- Turns a crank's rotation into the step of a toy puppy's left front leg.
- Datum: the guide axis, with forward and up as seen on the toy; distances outward are from the toy's middle plane.
- Guide: an upright slot 4.2 wide, in a plate from 8.9 to 10.7 out.
- Crank pin: 4 across, 5.5 above the guide axis, from 10.9 to 13.8 out, ending under a screw's washer. It circles with 1.5 throw.
- Leg: its hip axis is 1.7 behind and 3.9 below the guide axis. Its keyed socket is 4.7 × 6.1, from 18.9 to 21.7 out, set 15° forward. A 2 × 6.5 screw, with its head seated 22.9 out, holds it.
- Between them is the body's flank. Its inner face is 14.95 out, and the lower half of its opening has a radius of 5.6 round a point 0.4 below the hip's mean place.
- Loads: 90 N pull along the leg; 25 N level push at the paw, 40 below the hip.
- 200,000 a year.

A pin, an eye and a hub at three different depths make a stepped piece, which moulding gives in one shot. I take acetal, because the eye and the guide pin both slide.

The 4 mm guide pin stands on the inner side. The eye, bored 4.2 mm, is 2.7 mm thick, which leaves 0.2 mm of end play under the washer. The hub is 8.3 mm across, so it can circle inside the flank's opening.

Behind the flank I spread the lever into a plate 2.4 mm thick, wider than the lower opening. A sideways push on the paw then lands on the flank, and the leg cannot be drawn out through it. The plate's outer edge is chamfered 0.4 mm so that it does not catch.

A 4.6 × 6 mm key turns the leg, and the screw's pilot runs 8.2 mm deep through key and hub. The mould parts under the plate.

The part in CadQuery (millimetres):

```python
"""Left front lever. Origin on the guide axis, in the toy's middle plane; -x is forward, y up, z outward."""

import math
import cadquery as cq

DRAFT = 0.7
PILOT_D = 1.6
RUN = 0.2
LEAD_IN = 0.3
HIP_D = 8.4
HIP_IN = 18.9
KEY = (4.6, 6)
KEY_R = 0.6
KEY_END = 21.7
GUIDE_Y = (8.9, 10.7)
GUIDE_PIN_D = 4
PIN_D = 4
FRONT_LEVER, FRONT_SET, FRONT_HUB, LEVER_EYE_R = 5.5, 15, (-1.7, -3.9), 3.4  # from the guide pin: up to the crank pin, the leg's forward set, and the hip
FRONT_STEPS = (11, 12.3, 13.7, 14.7)  # inner faces of eye and plate, then their outer faces
LEVER_PLATE = [(3.8, 2.7), (-3.8, 2.7), (-11.6, -5), (-8.2, -9.3), (5.3, -9.3), (7, -4.4)]


def tan(degrees):
    return math.tan(math.radians(degrees))


def bore(mouth, end, d, draft=0):
    """A hole with a lead-in at its mouth."""
    depth = abs(end - mouth[2])
    way = math.copysign(1, end - mouth[2])
    outline = [(0, -0.1), (d / 2 + LEAD_IN + 0.1, -0.1), (d / 2, LEAD_IN), (d / 2 - depth * tan(draft), depth), (0, depth)]
    return (
        cq.Workplane("XZ", origin=mouth)
        .polyline([(r, way * z) for r, z in outline])
        .close()
        .revolve(360, (0, 0), (0, 1))
    )


def pilot(mouth, end):
    """For a tapping screw."""
    return bore(mouth, end, PILOT_D, 0.55)


def lever_hub(start, turn):
    """Passes through the flank; its key turns the leg."""
    length = HIP_IN - start
    key = (
        cq.Workplane("XY", origin=(0, 0, HIP_IN))
        .rect(*KEY)
        .extrude(KEY_END - HIP_IN)
        .edges("|Z")
        .fillet(KEY_R)
        .faces(">Z")
        .edges()
        .chamfer(LEAD_IN)
        .rotate((0, 0, 0), (0, 0, 1), turn)
    )
    return (
        cq.Workplane("XY", origin=(0, 0, start))
        .circle((HIP_D - 0.1) / 2 + length * tan(DRAFT))
        .extrude(length, taper=DRAFT)
        .union(key)
    )


hand = -1

inner, step, eye, outer = FRONT_STEPS
x, y = hand * FRONT_HUB[0], FRONT_HUB[1]

plate = (
    cq.Workplane("XY", origin=(0, 0, step))
    .polyline([(hand * u, v) for u, v in LEVER_PLATE][::hand])
    .close()
    .extrude(outer - step)
    .edges("|Z")
    .fillet(1.5)
    .faces(">Z")
    .edges()
    .chamfer(0.4)
)

crank_eye = (
    cq.Workplane("XY", origin=(0, FRONT_LEVER / 2 + RUN, inner))
    .slot2D(FRONT_LEVER - 2 * RUN + 2 * LEVER_EYE_R, 2 * LEVER_EYE_R, 90)
    .extrude(eye - inner)
)

guide_pin = (
    cq.Workplane("XY", origin=(0, 0, GUIDE_Y[0]))
    .circle(GUIDE_PIN_D / 2)
    .extrude(inner - GUIDE_Y[0])
    .faces("<Z")
    .edges()
    .chamfer(0.2)
)

lever = (
    plate.union(crank_eye)
    .edges("%CIRCLE")
    .edges(">Y")
    .edges(">Z")
    .chamfer(0.7)
    .union(guide_pin)
    .union(lever_hub(outer, hand * FRONT_SET).translate((x, y, 0)))
    .cut(bore((0, FRONT_LEVER, inner), eye, PIN_D + RUN))
    .cut(pilot((x, y, KEY_END), step + 1.2))
)

result = lever
```
